- Rocking plate that sets a pump's stroke, from 17° of tilt to 1° past neutral.
- Datum: pivot axis, crossing the shaft's axis at right angles.
- Nine slippers slide on a flat face 15 mm in front of the pivot, between radii 35.7 and 70.6 mm. They press with 90 kN.
- It rocks in two bronze shells of 50 mm inner radius, 19 mm wide, centred 63.6 mm either side of the shaft. One takes up to 76 kN.
- The shaft passes through: 48 mm across, with a 68 mm collar 55 to 60 mm in front of the pivot. A ball guide turns with it, of 34.5 mm radius about the pivot; it ends 16 mm in front of the pivot, and so reaches into the opening.
- Control pistons push on hard buttons with 10 mm stems, 109.5 mm above the shaft (21.6 kN) and 101 mm below (up to 9.0 kN).
- Stops: at 1° past neutral a 16 mm pin, 95 mm above the shaft, its end 55 mm from the pivot; at 17° a round-topped button 71 mm below, its top 54 mm from the pivot and of 20 mm radius.
- Oil-filled case; 2,000 a year.

The cradle is a beam between two bearings with a hole for the shaft in its middle, so I keep the span short. The journals sit partly under the slipper track, 127 mm apart. Outside the 146 mm track the span would be at least 165 mm, and bending would rise with it.

It is forged in 42CrMo4; 2,000 a year pays for the die. That brings 7° of draft and round corners. The journals are then induction-hardened and ground to 50 mm radius, with 3 mm fillets at their inner ends.

On the upper side the plate is 40 mm thick, and its back slopes by 1° so that it meets the zero pin flat. On the lower side the shaft's collar and the full-stroke stop leave less room, so it is 25 mm at the root and 15 mm at the arm.

The opening is 69 mm at the face and widens toward the back, which clears the shaft and the ball guide when tilted. I estimate 355 MPa beside it, to be tested.

The model, in build123d:

```python
"""Cradle. The origin is where the pivot crosses the shaft's axis; x points up, y along the pivot, z out of the slippers' face."""

from collections import namedtuple
from math import radians, tan
from build123d import *

SWASH = 17
SLIPPER_H = 15
TRACK_D, CRADLE_BACK, OPENING_D, FORGE_DRAFT = 146, -30, 68, 7
JOURNAL_R, JOURNAL_IN, JOURNAL_OUT, JOURNAL_HALF, JOURNAL_FILLET, KEEL_R = 50, 50.8, 76, 40, 3, 55
SERVO_ARM, BIAS_ARM, ARM_W, ARM_END = 109.5, -101, 44, 14
WEB_BACK, HEEL_BACK = -40, -53  # the web under the bias arm's root clears the shaft's collar, and its sloping heel the full-stroke stop
OVER_CENTRE = 1  # the zero stop lies this far past neutral, so that every pump can reach zero flow
BUTTON_STEM_D = 10
LEAD_L = 1  # 30 degree entry cone of a hole with a lead; the button seats have none
LEAD = LEAD_L * tan(radians(30))
Drilling = namedtuple("Drilling", "name mouths way d depth tap sink ream lead", defaults=(None, None, False, False))
POINT = 0.18
REAM_STOCK = 0.2
REAM_ROOM = 0.5
WAYS = {"+X": (1, 0, 0), "-X": (-1, 0, 0), "+Y": (0, 1, 0), "-Y": (0, -1, 0), "+Z": (0, 0, 1), "-Z": (0, 0, -1)}


def turned(outline, *grooves):
    """Solid of revolution about z under an outline."""
    points = [(0, outline[0][1]), *outline, (0, outline[-1][1]), (0, outline[0][1])]
    with BuildPart() as part:
        with BuildSketch(Plane.XZ):
            with BuildLine():
                for a, b in zip(points, points[1:]):
                    if len(b) == 3:
                        RadiusArc(a[:2], b[:2], -b[2])
                    elif a[:2] != b:
                        Line(a[:2], b)
            make_face()
            for root, z, width in grooves:
                with Locations((root, z)):
                    Rectangle(root, width, align=Align.MIN, mode=Mode.SUBTRACT)
        revolve(axis=Axis.Z)
    return part.part


def ring(outside, bore, length, z=0):
    with BuildPart() as part:
        with BuildSketch(Plane.XY.offset(z)):
            Circle(outside / 2)
            if bore:
                Circle(bore / 2, mode=Mode.SUBTRACT)
        extrude(amount=length)
    return part.part


def drilled(holes, point=POINT):
    """What the drills, taps and counterbores of these holes take away."""
    cuts = []
    for hole in holes:
        steps = [(s[0], s[-1]) for s in (hole.sink, hole.tap) if s] + [(hole.d, hole.depth)]
        if hole.ream:
            steps.append((hole.d - REAM_STOCK, hole.depth + REAM_ROOM))
        tops = [0] + [depth for _, depth in steps]
        outline = [(d / 2, z) for (d, depth), top in zip(steps, tops) for z in (top, depth)]
        if hole.lead:
            outline[:1] = [(outline[0][0] + LEAD, 0), (outline[0][0], LEAD_L)]
        tool = turned(outline + [(0, tops[-1] + point * steps[-1][0])])
        cuts += [Plane(mouth, z_dir=WAYS[hole.way]) * tool for mouth in hole.mouths]
    return cuts


def cradle_forging(stock=1.5):
    """The cradle as forged, parted at its face."""
    face = Plane.XY.offset(stock - SLIPPER_H)
    with BuildPart() as part:
        with BuildSketch(face) as plan:
            Circle(TRACK_D / 2)
            RectangleRounded(2 * JOURNAL_HALF, 2 * JOURNAL_OUT + 4, 8)
            with Locations(((SERVO_ARM + BIAS_ARM) / 2, 0)):
                RectangleRounded(SERVO_ARM - BIAS_ARM + 2 * ARM_END, ARM_W, ARM_END)
            fillet([v for v in plan.vertices() if abs(Vector(v.X, v.Y).length - TRACK_D / 2) < 0.01], 8)
        extrude(amount=SLIPPER_H - KEEL_R - stock - 1, taper=FORGE_DRAFT)
        with BuildSketch(Plane.XZ) as side:
            Rectangle(3 * SERVO_ARM, -2 * WEB_BACK)
            Rectangle(3 * SERVO_ARM, -2 * HEEL_BACK, rotation=-SWASH, mode=Mode.INTERSECT)
            Rectangle(3 * SERVO_ARM, -2 * CRADLE_BACK)
            Circle(KEEL_R)
            Rectangle(2 * SERVO_ARM, 2 * KEEL_R, rotation=OVER_CENTRE, align=(Align.MIN, Align.CENTER))
            fillet(side.vertices().sort_by_distance((-OPENING_D / 2, WEB_BACK, 0))[0], 6)
        extrude(amount=TRACK_D, both=True, mode=Mode.INTERSECT)
        add(turned([(OPENING_D / 2 + 10, -KEEL_R), (OPENING_D / 2, stock - SLIPPER_H)]), mode=Mode.SUBTRACT)
    return part.part


BUTTON_HOLES = Drilling("button seats", [(arm, 0, -SLIPPER_H) for arm in (SERVO_ARM, BIAS_ARM)], "-Z", BUTTON_STEM_D, 1 - CRADLE_BACK - SLIPPER_H, ream=True)
JOURNAL = [(JOURNAL_R + JOURNAL_FILLET, JOURNAL_IN), (JOURNAL_R, JOURNAL_IN + JOURNAL_FILLET, -JOURNAL_FILLET), (JOURNAL_R, JOURNAL_IN + JOURNAL_R)]

with BuildPart() as part:
    add(cradle_forging())
    split(bisect_by=Plane.XY.offset(-SLIPPER_H), keep=Keep.BOTTOM)
    for side in (-1, 1):
        add(Plane((0, 0, 0), z_dir=(0, side, 0)) * (ring(2 * JOURNAL_OUT, 0, JOURNAL_R, JOURNAL_IN) - turned(JOURNAL)), mode=Mode.SUBTRACT)
    add(drilled([BUTTON_HOLES]), mode=Mode.SUBTRACT)

result = part.part
```
